Please design the plate that carries the name and ratings on the lower arm of a floor-standing industrial robot.

It goes on the arm's flat, painted iron side. Measured from the shoulder axis, with the arm upright, the flat field runs from 130 to 500 mm up, and from 30 mm behind to 140 mm ahead of the line to the elbow axis. The wall there is 12 mm thick with the cable room right behind it, so it must not be drilled.

The lettering needs a clear upright rectangle of 60 x 140 mm. The plate carries no load, but the arm swings fast, and people wipe it down and brush past it. Oil mist is usual. 300 a year.

With no drilling allowed, the plate is glued, so it should be light and lie flat. A 1 mm sheet of 5052-H32 does both, and it doesn't rust under oil mist if the paint is scratched.

The outline is a four-sided shape with slanted ends, about 80 mm wide and 228 mm from its lowest to its highest corner. The 60 x 140 mm text field fits inside with room around it, and the whole plate stays on the flat field, clear of the arm's rounded edges. All four corners have a 3 mm radius, so that a cloth or sleeve doesn't catch and start to peel it.

At 300 a year a blanking tool isn't worth making. The laser cuts the slanted outline as easily as a rectangle. The edge is then broken and the plate painted black.

CAD program (FreeCAD, mm):

```python
"""Name plate."""

import FreeCAD as App
import Part
from FreeCAD import Vector

NAME_PLATE = [(1, 309), (81, 263), (74, 467), (6, 491)]

corners = [Vector(x, y, 0) for x, y in NAME_PLATE]
outline = Part.Face(Part.makePolygon(corners + corners[:1]))
part = outline.extrude(Vector(0, 0, 1))
part = part.makeFillet(3, [e for e in part.Edges if e.BoundBox.ZLength > 0.5])

result = part
Part.show(result)
```
